- First reduction behind the motor in a toy's gear case; it must slow the motor 3:1 and drive the next gear. 200,000 a year.
- It runs free on a fixed 2 mm steel shaft, at about 2,500 rpm, greased, in a closed case.
- Motor pinion: 8 teeth, module 0.5, 20 degrees, profile shift +0.4, on a parallel axis 8 mm away.
- Next gear: 24 teeth, module 0.5, shift −0.4, on another axis 8 mm away.
- Along the shaft, from the case's outer guide: the motor pinion covers 0 to 2.9 mm, the next gear's teeth 2.6 to 4.6, and the inner guide stands at 5.0.
- Torque from the motor: 0.55 mN m running, 1.5 stalled.

Both centre distances are 8 mm, which at module 0.5 makes 32 teeth a pair. So this gear needs a 24-tooth wheel for the motor's pinion and an 8-tooth pinion for the next gear, in one piece.

Acetal runs on steel with little friction, and the mould forms teeth and bore together. Stalled, the small teeth carry 1.5 × 3 / 2 = 2.3 N at most.

The wheel is 2 mm wide and the pinion 2.6, which covers the next gear's teeth. Together they leave 0.4 mm of float between the guides.

Eight teeth would be badly undercut, so the pinion is shifted outward by 0.4 and the wheel inward by as much, which keeps the centres at 8 mm. The shift also leaves 0.5 mm of wall between the 2.15 mm bore and the tooth roots; unshifted, it would be 0.3. A small chamfer on the bore helps it onto the shaft.

The part in CadQuery (millimetres):

```python
"""Compound gear.

z = 0 is the wheel's outer face, which runs 0 to 0.4 mm from the case's outer guide; the brief's distances from that guide count toward -z.
"""

import math
import cadquery as cq

MODULE, PINION_TEETH, WHEEL_TEETH, SHIFT, BACKLASH = 0.5, 8, 24, 0.4, 0.1
GEAR_W = 2
PINION_W = 2.6
RUNNING_BORE = 2.15


def teeth(count, shift, phase, z=0):
    """The outline of an involute spur gear at height z; with phase 0 a tooth points along Y, with 0.5 a gap."""
    pitch, pressure = MODULE * count / 2, math.radians(20)
    base, root, tip = pitch * math.cos(pressure), pitch + MODULE * (shift - 1.25), pitch + MODULE * (shift + (0.9 if shift > 0 else 1))
    thick = MODULE * (math.pi / 2 + 2 * shift * math.tan(pressure)) - BACKLASH / 2

    def involute(a):
        return math.tan(a) - a

    def half(r):
        return thick / (2 * pitch) + involute(pressure) - involute(math.acos(base / max(r, base)))

    def at(r, s, k):
        a = math.radians(90 + 360 * (k + phase) / count) + s * half(r)
        return r * math.cos(a), r * math.sin(a)

    start = max(base, root)
    middle = start + (tip - start) * 0.4
    outline = cq.Workplane("XY", origin=(0, 0, z)).moveTo(*at(root, -1, 0))
    for k in range(count):
        if k > 0:
            outline = outline.lineTo(*at(root, -1, k))
        if root < base:
            outline = outline.lineTo(*at(base, -1, k))
        outline = (
            outline.threePointArc(at(middle, -1, k), at(tip, -1, k))
            .lineTo(*at(tip, 1, k))
            .threePointArc(at(middle, 1, k), at(start, 1, k))
        )
        if root < base:
            outline = outline.lineTo(*at(root, 1, k))
    return outline.close()


wheel = teeth(WHEEL_TEETH, -SHIFT, 0.5).extrude(-GEAR_W)
pinion = teeth(PINION_TEETH, SHIFT, 0, -GEAR_W).extrude(-PINION_W)

result = (
    wheel.union(pinion)
    .faces(">Z")
    .workplane(origin=(0, 0, 0))
    .hole(RUNNING_BORE)
    .faces("<Z")
    .edges(cq.selectors.NearestToPointSelector((0, 0, -GEAR_W - PINION_W)))
    .chamfer(0.15)
)
```
